High behind a driverless truck's mast hangs its control box, about 28 kg complete. Design the piece that forms roof and both sides; front, floor and lid are separate. 200 a year.

Origin: middle of the box's lower front edge; x across, y rearward, z up.

- Two mast plates face the sides at x ±263.6, each with M8 threads at y 85 and 125, z 135. The mast is welded, so leave room for packing.
- Inside: a 460 x 290 mm plate of electronics, upright at the front.
- On the roof: a navigation laser, base 100 across, at x 45, y 251, with a 15 mm plug below and three M5 on a 60 mm circle; a beacon stand on four M4 at x ±40, y 70 and 190, its lead at y 130; two antennas with M12 studs at x ±195, y 42.
- Under the roof: a 3 mm steel channel, 96 wide and 28 deep, welded on from corner to corner at y 251. The laser's screws pass through it, and it keeps the laser steady.
- On both sides: a 22 mm stop button at y 170, z 55. On the right: an M25 cable gland at y 56, z 85.

Roof and sides are one strip of sheet, so the mast screws, the laser and the buttons all sit on a single piece and no seam faces upward to dust. DC01 at 2 mm rolls cleanly to the 16 mm inside radius of the two upper corners and can be welded to front and floor.

The outside width is 524 mm. That leaves 1.6 mm to each mast plate, the thickness of an M8 washer; one more or less takes up the mast's error. The height of 330 gives the electronics plate 18 mm above and below, inside 2 mm sheet. The depth of 310 comes from the laser, whose base reaches back to y 301.

Every opening is laser-cut in the flat. The laser's plug has a 30 mm hole, wide enough to line with a bush. Beacon lead and antennas share one size, 12.5 mm. The sides have 9 mm holes for the M8 screws and 22.5 for the stop buttons; only the right one has the 25.5 mm hole for the gland.

The model, in build123d:

```python
"""Box shell."""

import math
from build123d import *

UP = (0, 0, 1)
BACK = (0, 1, 0)
SIDES = (-1, 1)  # left, right
CLEAR = {3: 3.4, 4: 4.5, 5: 5.5, 6: 6.6, 8: 9, 10: 11, 12: 13.5}
HEAD_PLATE_T, HEAD_PLATE_Z = 20, 1670
LARGE_WAY_D = 30
BOX_X, BOX_H, BOX_R, BOX_Y, BOX_Z = 262, 330, 16, 150, 1545
BOX_D = 310
BOX_T = 2
BOX_SCREW_Y = (235, 275)  # like BOX_Y, BOX_Z and HEAD_PLATE_Z, measured on the truck: y from the front of the mast's outer posts, z from the floor
ANTENNA_X, ANTENNA_Y = 195, 42
BEACON_Y = 130
HAT_HOLES = (80, 120)
HARNESS_GLAND, BUTTON = (56, 85), (170, 55)  # (y, z) in the sides
GROMMET_D = 12.5
PANEL_HOLE = 22.5
LASER_X, LASER_Y = 45, 251
LASER_PCD = 60


def outline(*corners, plane=Plane.XY):
    """A closed sketch through corners (u, v) or (u, v, radius)."""
    with BuildSketch(plane) as sketch:
        with BuildLine():
            Polyline(*[corner[:2] for corner in corners], close=True)
        make_face()
        for u, v, radius in (corner for corner in corners if len(corner) == 3):
            fillet(sketch.vertices().sort_by_distance((u, v, 0))[0], radius)
    return sketch.sketch


def both_sides(*corners):
    """The corners of one half, and those of its mirror image."""
    return [*corners, *[(-u, *rest) for u, *rest in reversed(corners)]]


def folded(path, thickness, radius, plane=Plane.XY):
    """The section of bent sheet whose middle follows path, with that inside radius."""
    points, flanks = [Vector(*p) for p in path], {1: [], -1: []}
    ways = [(b - a).normalized() for a, b in zip(points, points[1:])]
    for point, before, after in zip(points, [ways[0], *ways], [*ways, ways[-1]]):
        mitre, turn = Vector(UP).cross(before + after) / (1 + before.dot(after)), before.cross(after).Z
        for side, flank in flanks.items():
            corner = point + mitre * (side * thickness / 2)
            flank.append((corner.X, corner.Y) if abs(turn) < 1e-6 else (corner.X, corner.Y, radius + thickness * (turn * side < 0)))
    return outline(*flanks[1], *reversed(flanks[-1]), plane=plane)


def polar(radius, angle, centre=(0, 0)):
    return centre[0] + radius * math.cos(math.radians(angle)), centre[1] + radius * math.sin(math.radians(angle))


def circle_of(pcd, count, start=0.0, centre=(0, 0)):
    return [polar(pcd / 2, start + k * 360 / count, centre) for k in range(count)]


def grid_of(width, height, centre=(0, 0)):
    return [(centre[0] + u * width / 2, centre[1] + v * height / 2) for v in SIDES for u in SIDES]


def holes(d, points, plane=Plane.XY, depth=100):
    """Holes through the piece that is being built, square to plane."""
    with Locations(*[plane.location * Pos(*point) for point in points]):
        Cylinder(d / 2, 2 * depth, mode=Mode.SUBTRACT)


HAT_SCREWS = grid_of(*HAT_HOLES)
LASER_SCREWS = circle_of(LASER_PCD, 3)

flank = BOX_X - BOX_T / 2
with BuildPart() as shell:
    extrude(folded(both_sides((-flank, 0), (-flank, BOX_H - BOX_T / 2)), BOX_T, BOX_R, Plane.XZ), amount=BOX_D, dir=BACK)
    roof = Plane.XY.offset(BOX_H)
    holes(GROMMET_D, [(side * ANTENNA_X, ANTENNA_Y) for side in SIDES] + [(0, BEACON_Y)], roof, 10)
    holes(LARGE_WAY_D, [(LASER_X, LASER_Y)], roof, 10)  # the laser's plug passes it
    holes(CLEAR[5], [(LASER_X + x, LASER_Y + y) for x, y in LASER_SCREWS], roof, 10)
    holes(CLEAR[4], [(x, BEACON_Y + y) for x, y in HAT_SCREWS], roof, 10)
    holes(CLEAR[8], [(y - BOX_Y, HEAD_PLATE_Z + HEAD_PLATE_T / 2 - BOX_Z) for y in BOX_SCREW_Y], Plane.YZ, 2 * BOX_X)
    holes(PANEL_HOLE, [BUTTON], Plane.YZ, 2 * BOX_X)
    holes(25.5, [HARNESS_GLAND], Plane.YZ.offset(BOX_X), 10)

result = shell.part
```
